The electrics cabinet of an outdoor robot is open at the front and needs a removable closure; 50 a year. Measure from the centre line at the top of the two rails on which the cabinet stands, seen from outside. The cabinet is 364 mm wide and 363 mm high, and its upper corners are bevelled by 28 mm across and 36 mm down. M5 threads sit at x = ±170, z = 63 and 294. A foam frame, 3 mm thick when free, lies between cabinet and closure, and steel spacers round the screws hold it at 2 mm. Its lower strip reaches 20 mm above the rails and bears on a steel lip of the cabinet's floor, which is cut away at the leads. There the foam has a tongue, from x = -19 to 37 and up to z = 50, with a hole for each lead, through which its plug is pushed. The rails run on under the closure's lower edge. Four leads come in low down: 11 mm at (9, 11), 3.5 mm at (1, 24), 5 mm at (9, 28) and 3 mm at (17, 24). They must not chafe. Rain and sun, no load but its own weight and the foam's push.

Only its own weight and the foam load this piece, and the steel spacers take the screws' clamping force, so a flat sheet will do if it is thick enough. I use 4 mm S235, hot-rolled and pickled, laser-cut without any bend and powder-coated white against the sun. It weighs about 4.1 kg.

The foam sets the thickness. Even a soft grade, squeezed by a third, pushes with about 0.02 N/mm², which is 0.4 N per mm along the 20 mm lower strip. The lowest 126 mm of a 1.5 mm sheet, held by screws 340 mm apart, would bow by 5 x 0.4 x 340⁴ / (384 x 210,000 x 35) = 9 mm. The foam has only 1 mm of squeeze to give, so it would go slack midway and let rain in; the top edge would be no better. At 4 mm the bow falls to 0.5 mm, and about half the squeeze stays. I take S235 because DC01 ends at 3 mm. The sum holds only for soft foam, so I ask the designer of the foam frame for a grade that pushes with no more than 0.02 N/mm² at a third of squeeze.

The outline repeats the cabinet's, bevels included, so the foam frame is covered to its edge. The lower edge ends 0.5 mm above the rails. Four 6 mm holes give the M5 screws some play.

All four leads share one arch, 32 mm wide and 38 mm high, with a round top and open at the bottom. One opening needs a single length of rubber edge trim, of the size for 4 mm sheet, where four holes would need four grommets. With the trim on, about 5 mm remains beside the outer leads and 6 mm above the top one. The foam's tongue closes the arch from behind against rain. I give the sheet no spare hole beside the arch: foam and the floor's steel lip stand behind the lower edge there, so no lead could pass.

CAD program (FreeCAD, mm):

```python
"""Front cover. The sheet's y is the height z of the constants; the top of the rails lies at y = 392, and the inner face on z = 0."""

import FreeCAD as App
import Part
from FreeCAD import Vector

DECK_Z = 378
RAIL_H = 14
COVER_T = 4  # stiff enough to keep the foam squeezed midway between the screws
CABINET_HALF = 182
CABINET_TOP = 755
RAIL_TOP = DECK_Z + RAIL_H
BEVEL_W = 28
BEVEL_H = 36
COVER_SCREW_X, COVER_SCREW_Z = 170, (455, 686)
CABLE_ARCH = (9, 32, 430)  # x, width and top


def both_sides(half):
    """An outline that is symmetric about its second axis, from its right half."""
    return half + [(-x, y) for x, y in reversed(half)]


def cabinet_cover(thickness, hole=6):
    """Drawn flat, x across and y up, as seen from outside."""
    corners = both_sides([(CABINET_HALF, RAIL_TOP + 0.5), (CABINET_HALF, CABINET_TOP - BEVEL_H), (CABINET_HALF - BEVEL_W, CABINET_TOP)])
    points = [Vector(x, y, 0) for x, y in corners]
    cover = Part.Face(Part.makePolygon(points + points[:1])).extrude(Vector(0, 0, thickness))

    # the upright edges: the two lowest corners, then the four at the bevels
    middle = (RAIL_TOP + CABINET_TOP) / 2
    upright = [e for e in cover.Edges if e.BoundBox.ZLength > thickness / 2]
    cover = cover.makeFillet(2, [e for e in upright if e.CenterOfMass.y < middle])
    upright = [e for e in cover.Edges if e.BoundBox.ZLength > thickness / 2]
    cover = cover.makeFillet(3, [e for e in upright if e.CenterOfMass.y > middle])

    holes = [Part.makeCylinder(hole / 2, thickness + 2, Vector(s * COVER_SCREW_X, z, -1)) for s in (-1, 1) for z in COVER_SCREW_Z]
    return cover.cut(holes)


x, width, top = CABLE_ARCH
r = width / 2
low_left, low_right = Vector(x - r, RAIL_TOP, -1), Vector(x + r, RAIL_TOP, -1)
left, right = Vector(x - r, top - r, -1), Vector(x + r, top - r, -1)
arch = Part.Wire([
    Part.makeLine(low_left, low_right),
    Part.makeLine(low_right, right),
    Part.Arc(right, Vector(x, top, -1), left).toShape(),
    Part.makeLine(left, low_left),
])

result = cabinet_cover(COVER_T).cut(Part.Face(arch).extrude(Vector(0, 0, COVER_T + 2)))
Part.show(result)
```
